This gear delivers the torque to a micro servo's output. Measure from its pin's axis and from z = 0, its lowest working plane.

- Pin: ø1.0 mm steel, fixed. A pad closes the top at z 5.3; another gear's end lies below at z −0.05.
- Driver: nylon pinion, 9 teeth, module 0.3, shift +0.3, tip radius 1.73 mm, z −0.2 to 1.7.
- Driven: acetal output wheel, 23 teeth, module 0.4, shift −0.3, tip radius 4.83 mm, z 1.8 to 5.1.
- Both axes are 6.0 mm away; pressure angle 22.5°. Ratios 3.44 and 3.29.
- Case wall: 5.05 mm from the axis up to z 2.0.

At a 6 V stall it carries 0.046 N m, in either direction, up to 45 °C with grease. We need 100,000 a year.

Torque decides the material. The stall puts about 33 N on the seven-tooth pinion's teeth and bends their feet to some 52 MPa. At 45 °C moist nylon yields at about 35, acetal at about 55, so it is acetal, moulded in one piece. That leaves only some 5% in hand at a hot stall, so stall the first shots at 45 °C and 6 V before the gear is released.

The ratios give 31 teeth on the wheel and seven on the pinion. Seven would be badly undercut, so the pinion is shifted out by 0.3 module to a tip radius of 1.89 mm, with fully rounded roots. That leaves about 0.55 mm of wall round the bore.

The wheel is 1.6 mm thick and ends 0.2 mm below the output wheel, which overlaps it. The pinion runs on to 5.15 mm, so it covers the output's whole 3.3 mm face and keeps 0.15 mm of end play under the pad. The bore is 1.03 mm and runs the full height, which holds the gear upright on its pin.

The model, in build123d:

```python
"""Third gear."""

from math import atan, cos, degrees, hypot, pi, radians, sin, sqrt, tan
from build123d import *

RUN = 0.03
FINE_LEAD_IN = 0.1
MESHES = [(0.2, 9, 47, 0.45, 1.16), (0.2, 13, 47, 0.35, 1.56), (0.3, 9, 31, 0.3, 1.73), (0.4, 7, 23, 0.3, 1.89)]
PRESSURE_ANGLE, WHEEL_TIP_R, BACKLASH = 22.5, 4.83, 0.03  # with the bearings' play, 1.9 degrees at the output
FLARE = 0.42  # in modules: how far a wheel's flank runs on below the pinion's reach before its root rounds
PINION_FLARE = 0.02  # the same under a pinion's base circle, in millimetres: it clears the wheel's tips
DECK = 13.6
GEAR_GAP = 0.2
END_PLAY = 0.15
WHEEL_1_T, WHEEL_2_T, WHEEL_3_T, OUTPUT_T = 0.8, 0.8, 1.6, 3.3
GEAR_1_Z = DECK + GEAR_GAP
GEAR_2_Z = GEAR_1_Z + WHEEL_1_T + GEAR_GAP
GEAR_3_Z = GEAR_2_Z + WHEEL_2_T + GEAR_GAP
OUTPUT_Z = GEAR_3_Z + WHEEL_3_T + GEAR_GAP
GEAR_TOP = OUTPUT_Z + OUTPUT_T
SOCKET_Z = GEAR_TOP + GEAR_GAP
PIN_D = 1.0
GATES, GATE_CIRCLE_R, DIMPLE_D, DIMPLE_DEPTH = 3, 3.3, 1.1, 0.1  # each wheel's pin gates break off in dimples
ON_BASE = (Align.CENTER, Align.CENTER, Align.MIN)
FROM_BELOW = (180, 0, 0)


def polar(radius, angle):
    return Vector(radius, 0).rotate(Axis.Z, angle)


def gear_outline(module, teeth, shift, tip, flare, reach=0.0):
    """Involute teeth with fully rounded, tangent roots. A tooth points along +x, so wheels of odd counts mesh as drawn.

    The involute begins at reach along the line of action from the base circle; under it the flank runs straight on by flare.
    """
    alpha, step = radians(PRESSURE_ANGLE), 360 / teeth
    base = module * teeth / 2 * cos(alpha)
    thickness = module * (pi / 2 + 2 * shift * tan(alpha)) - BACKLASH / 2
    half = thickness / (module * teeth) + tan(alpha) - alpha
    first, last = reach / base, sqrt(tip ** 2 - base ** 2) / base
    rolls = [sqrt(first ** 2 + (last ** 2 - first ** 2) * share) for share in (0, 0.1, 0.35, 0.65, 1)]

    def point(roll, side, turn):
        return polar(base * hypot(1, roll), turn + side * degrees(half - roll + atan(roll)))

    def heading(roll, side, turn):
        return polar(1, turn + side * degrees(half - roll))

    def foot(side, turn):
        return point(first, side, turn) - heading(first, side, turn) * flare

    with BuildSketch(mode=Mode.PRIVATE) as outline:
        with BuildLine():
            for turn in (k * step for k in range(teeth)):
                for side in (-1, 1):
                    Spline([point(roll, side, turn) for roll in rolls], tangents=[heading(roll, side, turn) for roll in (first, last)])
                    Line(foot(side, turn), point(first, side, turn))
                ThreePointArc(point(last, -1, turn), polar(tip, turn), point(last, 1, turn))
                TangentArc(foot(1, turn), foot(-1, turn + step), tangent=-heading(first, 1, turn))
        make_face()
    return outline.sketch


def pinion_outline(mesh):
    module, teeth, _, shift, tip = mesh
    return gear_outline(module, teeth, shift, tip, PINION_FLARE)


def wheel_outline(mesh):
    module, pinion, teeth, shift, pinion_tip = mesh
    alpha = radians(PRESSURE_ANGLE)
    reach = module * (pinion + teeth) / 2 * sin(alpha) - sqrt(pinion_tip ** 2 - (module * pinion / 2 * cos(alpha)) ** 2)
    return gear_outline(module, teeth, -shift, WHEEL_TIP_R, FLARE * module, reach)


def gate_dimples():
    """In a wheel's underside."""
    with BuildPart(mode=Mode.PRIVATE) as dimples:
        with PolarLocations(GATE_CIRCLE_R, GATES):
            Cone(DIMPLE_D / 2, DIMPLE_D / 2 - DIMPLE_DEPTH, DIMPLE_DEPTH, align=ON_BASE)
    return dimples.part


wheel = MESHES[2]
wheel_t = WHEEL_3_T
pinion = MESHES[3]
height = SOCKET_Z - GEAR_3_Z - END_PLAY
bore = PIN_D + RUN

with BuildPart() as gear:
    extrude(wheel_outline(wheel), wheel_t, dir=(0, 0, 1))
    extrude(Pos(Z=wheel_t) * pinion_outline(pinion), height - wheel_t, dir=(0, 0, 1))
    with Locations(Rotation(FROM_BELOW)):
        CounterSinkHole(bore / 2, bore / 2 + FINE_LEAD_IN, height, 90)
    add(gate_dimples(), mode=Mode.SUBTRACT)

result = gear.part
```
